Close the front of a vial gripper and guide its two sliding racks. Everything is measured from the gripper's axis, with the body's front face as z = 0.

That face is 73 mm across inside a 1 mm chamfer, with flats at y = ±30. Two open channels cross it along x, from 6 to 16.5 mm on each side of the axis, widening to y = ±23 between x = -28.5 and 28.5. Between them is a 17 mm round opening for a pinion. The rest is solid aluminium, deep enough for threads.

Each rack carries a pad, 19 long and 7 wide with round ends, that passes through you at y = 12.5 or -12.5. From x = 0 the one at y = 12.5 moves 25 mm to +x, the other 25 mm to -x. The fingers' undersides sweep past at z = 4.5. In a full grip each rack presses up with as much as 440 N, through a bronze strip bonded to your back. The gripper is wiped down often. 4,000 a year.

The fingers pass at z = 4.5, so a 4 mm plate leaves 0.5 mm. I mill it from 6061-T6: the back must be flat for the bronze strips, and the slots guide the pads, so a moulded or cut edge would be too loose. Black hard anodising protects the slots' flanks from wear and wiping. A 0.04 mm coat grows 0.02 mm on each flank, so the slots are milled to 7.10 mm and end at the width drawn.

Each slot is 7.06 mm wide, 0.06 mm more than its pad, and runs out through the rim. The pad can then travel its full 25 mm, and dirt can leave. At the closed end 0.6 mm stays free.

Six M3 screws hold the plate where the body is solid: four outside the wide channels at (±17, ±26.5), two between the channels at (±30, 0). Their low heads lie in notches with 2.2 mm of metal beneath, so nothing stands in the fingers' way. The notches open to the edge and can be wiped out. The front edge is rounded by 2 mm along the two round ends.

The part in CadQuery (millimetres):

```python
"""Gripper cover."""

import cadquery as cq

CLEAR = {2.5: 2.9, 3: 3.4, 4: 4.5, 5: 5.5, 6: 6.6, 8: 8.5}
GRIP_R = 37.5
GRIP_FLAT = 30
COVER = 4
COVER_R = 36
COVER_SCREWS = (34, 53)
COVER_END_SCREWS = 60
COVER_NOTCH = 6.2
COVER_SEAT = 2.2
SIDE_PLAY = 0.06
PAD_LENGTH = 19
PAD_WIDTH = 7
PAD_Y = 12.5


def cover_screw_places():
    return [(x * COVER_SCREWS[0] / 2, y * COVER_SCREWS[1] / 2) for x in (-1, 1) for y in (-1, 1)] + [(x * COVER_END_SCREWS / 2, 0) for x in (-1, 1)]


def cover_slots():
    """Guides a rack's pad sideways, and is open to the rim."""
    x = GRIP_R - (PAD_LENGTH - PAD_WIDTH) / 2 - 0.6
    width = PAD_WIDTH + SIDE_PLAY
    return (
        cq.Workplane("XY")
        .pushPoints([(x, PAD_Y), (-x, -PAD_Y)])
        .slot2D(2 * GRIP_R + width, width)
        .extrude(COVER)
    )


def cover_notches():
    """The screw heads lie sunk, each in a notch that is open to the nearest edge."""
    sides = [(x, y + (4 if y > 0 else -4)) for x, y in cover_screw_places() if y]
    ends = [(x + (4 if x > 0 else -4), y) for x, y in cover_screw_places() if not y]
    return (
        cq.Workplane("XY", origin=(0, 0, COVER_SEAT))
        .pushPoints(sides)
        .slot2D(8 + COVER_NOTCH, COVER_NOTCH, 90)
        .pushPoints(ends)
        .slot2D(8 + COVER_NOTCH, COVER_NOTCH)
        .extrude(COVER)
    )


def make_gripper_cover():
    return (
        cq.Workplane("XY")
        .circle(COVER_R)
        .extrude(COVER)
        .faces(">Z")
        .edges()
        .fillet(2)
        .intersect(cq.Workplane("XY").box(2 * GRIP_R, 2 * GRIP_FLAT, 3 * COVER))
        .cut(cover_slots())
        .cut(cover_notches())
        .pushPoints(cover_screw_places())
        .circle(CLEAR[3] / 2)
        .cutBlind(COVER)
    )


result = make_gripper_cover()
```
